The first gear on a small servo motor's shaft turns at up to 17,200 rpm and passes 5.6 mN m at stall to a plastic wheel, which it must drive at 5.67:1. That wheel has 51 teeth of module 0.3 at 20 degrees, thinned by 0.05 mm for backlash, with its axis 9.0 mm away and a tip diameter of 15.6 mm; in heights above the motor's face its teeth lie between 1.6 and 2.7 mm, and it is lowered into mesh from above. The motor shaft is 1.5 mm and ends 3.2 mm above the face, its boss ends at 1 mm, and motor and gear together are pushed up through a 5 mm hole; the servo is made 200,000 times a year, with one such gear in each.

The ratio fixes nine teeth. With so few, a standard tooth would be cut away at its root, so the profile is shifted out by 0.45 module, which matches the wheel's small tip diameter at 9.0 mm centres. The addendum is cut to 0.9 module to keep the tips broad. The gear is then 3.5 mm over the tips and passes the 5 mm hole easily.

Free-cutting brass suits this: the blank is turned, drilled and parted from rod, the bore reamed, and the teeth hobbed. Brass also runs well on plastic and takes a press fit. The bore is 1.48 mm, 0.02 under the shaft, and 0.37 mm of metal remains between bore and tooth root.

At 2 mm long, the gear overlaps the wheel's 1.1 mm face at both ends. The upper ends of the teeth have a 0.2 mm chamfer, so the wheel slides into mesh.

The model, in CadQuery:

```python
"""Pinion, about the motor shaft's axis. The motor's face is at Z = 21.7, so the gear stands from 1.2 to 3.2 mm above it."""

from math import acos, cos, degrees, pi, radians, sin, tan
import cadquery as cq

STAGES = [(9, 51, 0.3, 20, 9, 0.45, (0, 0.05)),
          (10, 45, 0.35, 25, 9.6, 0.3, (0, 0.05)),
          (10, 32, 0.45, 25, 9.6, 0.4, (0.01, 0.04)),
          (10, 27, 0.6, 25, 11.25, 0.35, (0.03, 0.03))]
PINION_TOOTH = (0.9, 1.25)
ROOT_ROUND = 0.25  # least depth of the round root, in modules; this pinion's is deeper, as it runs out to the base circle
TOOTH_LEAD_IN = 0.2
PINION_Z = (22.9, 24.9)
PINION_BORE = 1.48


def level(z):
    return cq.Workplane("XY").workplane(offset=z)


def polar(radius, angle):
    return radius * cos(radians(angle)), radius * sin(radians(angle))


def turned(*outline):
    """A solid of revolution about Z through (radius, height) points."""
    return cq.Workplane("XZ").polyline(outline).close().revolve(360, (0, 0, 0), (0, 1, 0))


def tooth_lead_in(stage, end, way):
    """What a chamfer takes off a pinion's teeth at their upper (1) or lower (-1) end, so that they slide into mesh."""
    tip = pinion_tip(stage)
    return turned((tip - TOOTH_LEAD_IN, end), (tip + TOOTH_LEAD_IN, end), (tip + TOOTH_LEAD_IN, end - 2 * way * TOOTH_LEAD_IN))


def inv(angle):
    return tan(angle) - angle


def pinion_tip(stage):
    teeth, _, module, _, _, shift, _ = STAGES[stage]
    return module * (teeth / 2 + shift + PINION_TOOTH[0])


def involute(plan, teeth, module, pressure_angle, shift, tooth, thinning, first):
    """A spur gear's outline on the workplane plan, with a tooth at the angle first."""
    alpha = radians(pressure_angle)
    base, tip, root = module * teeth / 2 * cos(alpha), module * (teeth / 2 + shift + tooth[0]), module * (teeth / 2 + shift - tooth[1])

    def half_tooth(radius):
        return degrees((pi / 2 + 2 * shift * tan(alpha) - thinning / module) / teeth + inv(alpha) - inv(acos(min(base / radius, 1))))

    start = max(base, root + ROOT_ROUND * module)
    half = (start + tip) / 2
    foot, flank, crest = half_tooth(start), half_tooth(half), half_tooth(tip)
    pitch = 360 / teeth
    outline = plan.moveTo(*polar(start, first - foot))
    for middle in (first + k * pitch for k in range(teeth)):
        outline = (
            outline
            .threePointArc(polar(half, middle - flank), polar(tip, middle - crest))
            .threePointArc(polar(tip, middle), polar(tip, middle + crest))
            .threePointArc(polar(half, middle + flank), polar(start, middle + foot))
            .threePointArc(polar(root, middle + pitch / 2), polar(start, middle + pitch - foot))
        )
    return outline.close()


def pinion_teeth(plan, stage, facing):
    """The outline of a stage's pinion, with a tooth facing its wheel."""
    teeth, _, module, angle, _, shift, (backlash, _) = STAGES[stage]
    return involute(plan, teeth, module, angle, shift, PINION_TOOTH, backlash, facing)


pinion = (
    pinion_teeth(level(PINION_Z[0]), 0, 0)
    .moveTo(0, 0)
    .circle(PINION_BORE / 2)
    .extrude(PINION_Z[1] - PINION_Z[0])
    .cut(tooth_lead_in(0, PINION_Z[1], 1))
)

result = pinion
```
